Inside a plasma torch, this rod brings high voltage down to a replaceable copper electrode and holds it on the axis. From the electrode's seat upward, the electrode has an M4 thread 8.5 mm deep; the rod then passes a 6.2 mm hole from 2 to 8 mm, a ceramic tube of 6.35 mm bore up to 66.5 mm and a 6 x 1.5 mm O-ring at 68 mm, and at 74 mm a 12 mm long M4 hexagon nut seats on it and carries its weight. The electrode reaches about 200 °C and is tightened with a small spanner to about 0.5 N·m while the nut is held; the torch uses one rod, so 50 are made each year.

Brass C360 conducts well, cuts cleanly and comes as drawn 6 mm bar. That diameter suits the O-ring and clears the 6.2 mm hole, so the shank stays as drawn and only the ends are turned.

The two shoulders are 74 mm apart, which places the electrode 2 mm below the first hole. Both mating pieces must pull up hard against a shoulder, to stand straight and to pass the current. A thread can't be cut right up to a shoulder, so each has a relief, 2.9 mm in diameter and 1.5 mm long. This is the weakest section. At 0.5 N·m its torsion is 16 x 500 / (π x 2.9³) = 104 MPa, so the electrode should be nipped up and not forced.

Each M4 end is 7 mm long, inside the electrode's 8.5 mm. Both ends are alike, so one set-up serves twice and the rod fits either way up. Half-millimetre lead-ins on the shank let the O-ring slide on without being cut.

The model, in build123d:

```python
"""Electrode rod. Its lower shoulder is at z = 0. Both ends are alike; the O-ring seals on its plain shank."""

from build123d import *

LEAD_IN = 0.5
ROD_D = 6
ROD_Z0 = 42
ROD_Z1 = 116
ROD_THREAD = 4
ROD_STUB = 7
ROD_RELIEF = (2.9, 1.5)


def turned(profile):
    """A piece turned about z from a profile of (diameter, z)."""
    with BuildSketch(Plane.XZ) as section:
        Polygon(*[(d / 2, z) for d, z in profile], align=None)
    revolve(section.sketch, Axis.Z)


neck, relief = ROD_RELIEF
end = [(0, -ROD_STUB), (ROD_THREAD - 2 * LEAD_IN, -ROD_STUB), (ROD_THREAD, LEAD_IN - ROD_STUB), (ROD_THREAD, -relief), (neck, -relief), (neck, 0),
       (ROD_D - 2 * LEAD_IN, 0), (ROD_D, LEAD_IN)]
with BuildPart() as rod:
    turned(end + [(d, ROD_Z1 - ROD_Z0 - z) for d, z in reversed(end)])

result = rod.part
```
